Background: a 20 thick aluminium disc closes a microwave cavity and is cooled by water in a channel milled into its top. This part closes the channel for good.

- Channel, from the disc's axis: radii 180 to 206, floor 15 below the top face. It runs all round but for a dam at 180°; the centres of its round ends lie 10° to either side.
- At least 6 of water height must remain.
- A step for this part may be cut into the disc, up to 40 wide.
- Nothing may stand above the disc's top except two water pipes, at 16° either side of the dam on radius 193. Each has a 15.9 spigot that needs 8 of depth to stand upright.
- Water: 4 bar, 20 to 45 °C, with inhibitor. No seals to service, as the disc is buried in the machine.
- Ten a year.

A closure that nobody can service should have no gasket, so I weld it in. That calls for the disc's own alloy, 6061, and for a plain flat shape, which the laser cuts from plate with 0.5 to spare all round. The rim is then milled to size, since a laser's edge in 8 plate can stray by more than the 0.1 gap that the step leaves.

- Thickness 8 comes from the pipes' spigots. Pressure alone would allow less: the water lifts the cover off its step, so the welds at the rim hold it, and across the full width of 31.8 the stress is at most 0.75 × 0.4 × 31.8² / 8² = 4.7 MPa.
- 15 less 8 leaves 7 of water height, above the 6 asked.
- It is 31.8 wide and lies in a step of 32. So it rests on 2.9 of metal at each side, sits flush with the top, and has a gap of only 0.1 to weld.
- The band follows the channel with the same round ends and leaves the dam free.
- Two 16 holes take the spigots. They are drilled after cutting, since the fit centres the pipes.

CAD program (CadQuery, mm):

```python
"""Water cover of the short, which is the disc that closes the cavity.

The origin lies on the disc's axis; z = 0 is the cover's underside, 8 below the disc's top face."""

import math
import cadquery as cq

COVER_T, CHANNEL_GAP, CHANNEL_PORT = 8, 10, 16  # a water channel and its ports end so many degrees from its dam
SIDES = (-1, 1)
SHORT_WATER_R = (180, 206)


def polar(r, azimuth):
    return (r * math.cos(math.radians(azimuth)), r * math.sin(math.radians(azimuth)))


def channel(radii, dam, z0, z1, play=0):
    """A round-ended band that runs all round but for a dam at that azimuth."""
    inner, outer = radii[0] - play / 2, radii[1] + play / 2
    start, end = dam + CHANNEL_GAP, dam - CHANNEL_GAP
    return (
        cq.Workplane("XY", origin=(0, 0, z0))
        .moveTo(*polar(outer, start))
        .threePointArc(polar(outer, dam + 180), polar(outer, end))
        .tangentArcPoint(polar(inner, end), relative=False)
        .threePointArc(polar(inner, dam + 180), polar(inner, start))
        .tangentArcPoint(polar(outer, start), relative=False)
        .close()
        .extrude(z1 - z0)
    )


def channel_ports(radii, dam):
    return [polar(sum(radii) / 2, dam + s * CHANNEL_PORT) for s in SIDES]


radii = SHORT_WATER_R
dam = 180
port = 16

cover = channel(radii, dam, 0, COVER_T, 5.8)
ports = cq.Workplane("XY").pushPoints(channel_ports(radii, dam)).circle(port / 2).extrude(COVER_T)

result = cover.cut(ports)
```
